A guard and carrying handle for the left edge of a ceiling robot's base plate. It also holds one tube of the mast below. Make 20 a year.
- Datum: the corner where the plate's tapered edge starts; s runs along that edge, w inward, z = 0 at mid-plate. The plate is 3 mm thick and the arch sits on its lower face.
- Plate holes: M3 at (s 6, w 13) and (117, 8.5); 4.2 mm locating holes at (16, 13) and (125.5, 8.5).
- Mast tube: 13 mm outside, its axis from (119, 23, 0) toward (88.5, 151.4, -190). It starts 9 mm along that line, and a level M3 bolt crosses it at 24 mm.
- Four fingers must fit through. Carried by this handle alone, robot and tether weigh 38 N.
- A safety line's link needs access to the plate at (40, 13).
- Falls are caught elsewhere.

A handle, two feet and a skewed tube socket in one piece suit sintered nylon, which needs no mould at 20 a year.

The arch is 134 mm long and reaches 62 mm below mid-plate. Its opening, 84 mm wide and about 50 high, admits four fingers and leaves the safety link free. The crown is a U, 20 mm wide with 1.8 mm walls, open on the side away from the plate. With 38 N in the middle of the opening it sees 38 x 84 / 4 x 6.85 / 580 = 9 MPa, low for PA12.

The feet are hollow, with solid columns round the long M3 screws so that tightening can't crush them. A 3.8 mm peg beside each screw locates the arch and takes side loads.

The front foot grows into an 18 mm socket with a 13.4 mm bore. Flats 20 mm apart seat the cross bolt's head and nut. The crown's two small screw bosses carry nothing on this side.

The model, in OpenSCAD:

```openscad
// Left arch. The origin is the brief's datum: x is s, y is -w (inward is -y), and the arch reaches down to -z.

$fn = 96;

PLATE_L = 400;
PLATE_W = 344;
PLATE_T = 3;
NOSE_W = 172;
TAPER_Y = 152;
FACE = PLATE_T / 2;
TAPER = atan2((PLATE_W - NOSE_W) / 2, PLATE_L - TAPER_Y);
M3_HOLE = 3.4;
PILOT = 2.3;
ARCH_S = [-4, 130];
ARCH_W = [3, 23];
ARCH_H = 62;
ARCH_LEDGE = 30;
ARCH_WALL = 1.8;
ARCH_TOP = [12, 110];
ARCH_OPENING = [21, 105];
ARCH_OPENING_H = 52;
ARCH_SCREWS = [[6, 13], [117, 8.5]];
ARCH_PEGS = [[16, 13], [125.5, 8.5]];
PEG_D = 3.8;
ARCH_SINK = 2;
POD_S = 62;
POD_EARS = 15;
BALL = [0, 186, -190];
STRUT_D = 13;
SOCKET_D = 18;
SOCKET_L = 30;
SOCKET_FLATS = 20;
FOOT_BOLT = 24;
FRONT_FOOT_SW = [119, 23];
SIDES = [1, -1];
eps = 0.01;

rear = ARCH_S[0];
front = ARCH_S[1];
outer = ARCH_W[0];
inner = ARCH_W[1];
left = ARCH_OPENING[0];
right = ARCH_OPENING[1];
middle = (outer + inner) / 2;

// BALL in the arch's frame (s, w, z), and the way to it from the front foot
from_corner = BALL - [PLATE_W / 2, TAPER_Y, 0];
ball_sw = [
    -sin(TAPER) * from_corner.x + cos(TAPER) * from_corner.y,
    -cos(TAPER) * from_corner.x - sin(TAPER) * from_corner.y,
    from_corner.z
];
way = ball_sw - [FRONT_FOOT_SW.x, FRONT_FOOT_SW.y, 0];

// At the mast tube's foot: z runs along the tube toward BALL; y lies level, along the cross bolt.
module at_socket() {
    translate([FRONT_FOOT_SW.x, FRONT_FOOT_SW.y, 0])
        rotate([0, acos(way.z / norm(way)), atan2(way.y, way.x)])
            children();
}

module rounded_rectangle(w, h, r) {
    offset(r = r) square([w - 2 * r, h - 2 * r], center = true);
}

// An outline (s, z), extruded between two values of w.
module flank(w0, w1) {
    translate([0, w1, 0]) rotate([90, 0, 0]) linear_extrude(w1 - w0) children();
}

module outline() {
    difference() {
        hull() {
            translate([rear, -ARCH_LEDGE]) square([front - rear, ARCH_LEDGE - FACE]);
            offset(r = 8) offset(delta = -8)
                polygon([
                    [rear, -FACE], [rear, -ARCH_LEDGE], [ARCH_TOP[0], -ARCH_H],
                    [ARCH_TOP[1], -ARCH_H], [front, -ARCH_LEDGE], [front, -FACE]
                ]);
        }
        translate([(left + right) / 2, 0])
            rounded_rectangle(right - left, 2 * ARCH_OPENING_H, 10);
    }
}

module channel() {
    difference() {
        translate([rear - 1, -ARCH_LEDGE - ARCH_H]) square([front - rear + 2, ARCH_H]);
        translate([(left + right) / 2, 0])
            rounded_rectangle(right - left + 2 * ARCH_WALL, 2 * (ARCH_OPENING_H + ARCH_WALL), 10 + ARCH_WALL);
    }
}

module foot_hollows() {
    difference() {
        for (ab = [[rear, left], [right, front]])
            translate([(ab[0] + ab[1]) / 2, middle])
                rounded_rectangle(ab[1] - ab[0] - 2 * ARCH_WALL, inner - outer - 2 * ARCH_WALL, 1);
        for (p = concat(ARCH_SCREWS, ARCH_PEGS))
            translate(p) circle(d = 7.8);
    }
}

module socket() {
    difference() {
        at_socket() {
            translate([0, 0, -6]) cylinder(d = SOCKET_D, h = SOCKET_L + 6);
            translate([0, 0, FOOT_BOLT]) rotate([90, 0, 0])
                cylinder(d = 7, h = SOCKET_FLATS, center = true);
        }
        // level with the top of the feet
        translate([FRONT_FOOT_SW.x - 30, FRONT_FOOT_SW.y - 30, -FACE]) cube([60, 60, 30]);
    }
}

module peg() {
    rotate_extrude()
        polygon([
            [0, -FACE - eps], [PEG_D / 2, -FACE - eps], [PEG_D / 2, 0.5],
            [PEG_D / 2 - 0.5, 1], [0, 1]
        ]);
}

// A guard and handle along the tapered edge; its front foot holds a strut.
module right_arch() {
    difference() {
        union() {
            difference() {
                flank(outer, inner) outline();
                // the channel between its cheeks
                flank(outer + ARCH_WALL, inner - ARCH_WALL) channel();
                // hollow feet
                translate([0, 0, 2.5 - ARCH_LEDGE])
                    linear_extrude(ARCH_LEDGE - FACE - 2.5 + eps) foot_hollows();
            }
            socket();
            for (p = ARCH_PEGS)
                translate(p) peg();
            // the crown's two screw bosses, used only on the right arch
            for (k = SIDES)
                translate([POD_S + k * POD_EARS, middle, -ARCH_H])
                    cylinder(d = 7, h = ARCH_H - ARCH_OPENING_H - 1);
        }
        at_socket() {
            cylinder(r = STRUT_D / 2 + 0.2, h = 4 * SOCKET_L, center = true);
            translate([0, 0, FOOT_BOLT]) rotate([90, 0, 0])
                cylinder(d = M3_HOLE, h = SOCKET_FLATS + 1, center = true);
        }
        for (p = ARCH_SCREWS)
            translate([p.x, p.y, -ARCH_LEDGE - 1]) {
                cylinder(d = M3_HOLE, h = ARCH_LEDGE + 1);
                cylinder(d = 5.9, h = ARCH_SINK + 1);
            }
        for (k = SIDES)
            translate([POD_S + k * POD_EARS, middle, -ARCH_H - eps])
                cylinder(d = PILOT, h = ARCH_H - ARCH_OPENING_H - 1.5 + eps);
    }
}

mirror([0, 1, 0]) right_arch();
```
